Design the hinged lid over a robot vacuum's dust bin. Datum: the robot's axis and the floor, y forward.

- Top face at z 84, deck at z 78. The rear shell's rim has a radius of 155.5 mm. A finger scoop 30 mm wide is cut into it at the rear, about x 0: it falls from z 84 at y -165.5 to z 78.6 at the rim's inner edge, so that a finger gets under the lid.
- A fixed front panel, z 82 to 84, starts at y 76.3, with a collar of radius 52.3 about (0, 92.5).
- The lid turns 95° about y 90, z 79.9, under that panel. Bearing slots 3.9 mm wide lie at x ±80.7 to 84.5 and ±109.5 to 113.3. Between them the deck is open from y 70 to 94, free down to z 61.
- Rests at z 82: (±110, -100), (±40, -144), and a ledge at radius 152.6 to 154.7 ahead of y -3.5.
- A 6 × 3 magnet in the deck at (0, -146), top at z 78, pulls one in the lid.
- A key pad at x 27 to 83, y 12 to 38 rises to z 80.

It's opened by hand, and we need 100,000 a year.

The hinge axis lies 14.4 mm ahead of the lid's front edge and under a fixed panel, so a plain hinge can't reach it. Two goose-necks, 24 mm wide and 3.5 mm thick, curve down through the deck's openings to z 62 and up again to pins of 3.6 mm. At 95° their heels meet the front panel, which stops the lid.

The lid is an ABS moulding, a plate 2 mm thick with a radius of 154.9, which leaves 0.6 mm to the rim and 0.7 to the front panel. Six ribs run back 54 mm from each neck and spread its load into the plate. They end 0.6 mm above the deck and pass beside the key pad. Two shallow cross ribs stiffen the rest.

A boss at the rear holds the magnet 1 mm from its partner. The necks' sides lean 3°, because the mould's halves shut along them.

CAD program (build123d, mm):

```python
"""Lid."""

import math
from build123d import *

def both(*points):
    """Each point on the right, then on the left."""
    return [(side * x, y) for x, y in points for side in (1, -1)]


def slope(angle):
    return math.tan(math.radians(angle))


DRAFT = 1
SHUT_DRAFT = 3  # edges along which the mould's halves shut on each other
BIG, SMALL = 2.9, 2.2  # thread-forming screws
BOSS = {BIG: 3.1, SMALL: 2.5}  # radius
R = 175
TOP = 84
DECK_TOP = 78
PANEL_Z, PANEL_R = 82, 154.9
SEAM_Y, SEAM_GAP = 76.3, 0.7
TURRET = (0, 92.5)
NOTCH_R = 53
HINGE_X, HINGE_Y, HINGE_Z, HINGE_W, HINGE_T, HINGE_PIN_R, LID_OPEN = 97, 90, 79.9, 24, 3.5, 1.8, 95
HINGE_RIBS = 6
MAGNET_AT = (0, -146)


def disc(r, at=((0, 0),)):
    with BuildSketch() as sketch:
        with Locations(*at):
            Circle(r)
    return sketch.sketch


def rect(x0, x1, y0, y1, r=0, mirrored=False):
    """A rectangle between these lines, with round corners; mirrored: also on the other side of x = 0."""
    centre = ((x0 + x1) / 2, (y0 + y1) / 2)
    with BuildSketch() as sketch:
        with Locations(*(both(centre) if mirrored else [centre])):
            RectangleRounded(abs(x1 - x0), abs(y1 - y0), r) if r else Rectangle(abs(x1 - x0), abs(y1 - y0))
    return sketch.sketch


def polygon(*points):
    anticlockwise = sum(a[0] * b[1] - a[1] * b[0] for a, b in zip(points, points[1:] + points[:1])) > 0
    with BuildSketch() as sketch:
        with BuildLine():
            Polyline(*(points if anticlockwise else points[::-1]), close=True)
        make_face()
    return sketch.sketch


def pad(outline, z0, z1, draft=DRAFT, mode=Mode.ADD, on=Location()):
    """Extrudes the outline from z0 to z1; the draft narrows it toward z1."""
    return extrude(outline.moved(on * Pos(0, 0, z0)), abs(z1 - z0), dir=Plane(on).z_dir * math.copysign(1, z1 - z0), taper=draft, mode=mode)


def pocket(outline, z0, z1, draft=DRAFT, on=Location()):
    return pad(outline, z0, z1, draft, Mode.SUBTRACT, on)


def spun(profile, at=((0, 0),), mode=Mode.ADD, rounds=(), on=Location()):
    """Revolves a profile of (r, z) about upright axes; rounds: (corner, radius)."""
    with BuildPart() as body:
        with BuildSketch(Plane.XZ) as section:
            with BuildLine():
                Polyline(*profile, close=True)
            make_face()
            for corner, radius in rounds:
                fillet(section.vertices().sort_by_distance((*profile[corner], 0))[0], radius)
        revolve(axis=Axis.Z)
    copies = [body.part.moved(on * Pos(*p)) for p in at]
    return Compound(copies) if mode == Mode.PRIVATE else add(copies, mode=mode)


def bosses(at, foot, top, screw, r=None):
    r = r or BOSS[screw]
    pad(disc(r + abs(top - foot) * slope(DRAFT), at), foot, top)


def bores(at, d, mouth, floor, lead=0.3, on=Location()):
    """Plain holes with a lead-in."""
    way = math.copysign(1, floor - mouth)
    spun([(0, mouth), (d / 2 + lead, mouth), (d / 2, mouth + way * lead), (d / 2, floor), (0, floor)], at, Mode.SUBTRACT, on=on)


def hinge_blanks():
    """The drafted blocks from which the lid's goose-necks are cut."""
    return pad(rect(HINGE_X - HINGE_W / 2, HINGE_X + HINGE_W / 2, HINGE_Y - 22, HINGE_Y + 6, mirrored=True), PANEL_Z, HINGE_Z - 20, SHUT_DRAFT, Mode.PRIVATE)


edge = SEAM_Y - SEAM_GAP
inner = HINGE_Y - edge
outer = inner + HINGE_T
heel = (HINGE_Y - SEAM_Y) * math.cos(math.radians(LID_OPEN)) + (PANEL_Z - HINGE_Z) * math.sin(math.radians(LID_OPEN))  # here the open neck meets the front panel
with BuildPart() as lid:
    with BuildSketch(Plane.XY.offset(PANEL_Z)):
        Circle(PANEL_R)
        add(rect(-200, 200, edge, 200), mode=Mode.SUBTRACT)
        add(disc(NOTCH_R, [TURRET]), mode=Mode.SUBTRACT)
    extrude(amount=TOP - PANEL_Z)
    fillet(lid.edges().group_by(Axis.Z)[-1], 0.5)
    with BuildPart():  # goose-neck hinges
        with BuildSketch(Plane.YZ):
            with Locations((HINGE_Y, HINGE_Z)):
                Circle(outer)
                Circle(inner, mode=Mode.SUBTRACT)
            add(rect(0, HINGE_Y, 0, HINGE_Z), mode=Mode.INTERSECT)
            add(rect(HINGE_Y - outer, edge, HINGE_Z, PANEL_Z))
            add(polygon((HINGE_Y - heel + 0.25, HINGE_Z), (HINGE_Y - heel - 0.02, HINGE_Z - inner - 1), (HINGE_Y, HINGE_Z - outer), (HINGE_Y + HINGE_PIN_R + 1.2, HINGE_Z - outer), (HINGE_Y + HINGE_PIN_R, HINGE_Z)))
        extrude(amount=R, both=True)
        add(hinge_blanks(), mode=Mode.INTERSECT)
    for side in (1, -1):
        pad(disc(HINGE_PIN_R, [(HINGE_Y, HINGE_Z)]), side * (HINGE_X - HINGE_W / 2 - 4), side * (HINGE_X + HINGE_W / 2 + 4), 0, on=Plane.YZ.location)
    pocket(rect(HINGE_X - HINGE_W / 2, HINGE_X + HINGE_W / 2, HINGE_Y - 3, HINGE_Y - heel + 0.25, mirrored=True), HINGE_Z + 2, HINGE_Z - 2, 0)
    # ribs and the magnet's boss
    for y, half in ((-100, 95), (0, 135)):
        pad(rect(-half, half, y - 0.6, y + 0.6), PANEL_Z, PANEL_Z - 2)
    for k in range(HINGE_RIBS):
        x = HINGE_X + (k / (HINGE_RIBS - 1) - 0.5) * (HINGE_W - 3)
        pad(rect(x - 0.6, x + 0.6, edge - 55, edge - 1, mirrored=True), PANEL_Z, DECK_TOP + 0.6)
    bosses([MAGNET_AT], PANEL_Z, DECK_TOP + 0.3, SMALL, 4.2)
    bores([MAGNET_AT], 6.1, DECK_TOP + 0.3, PANEL_Z)

result = lid.part
```
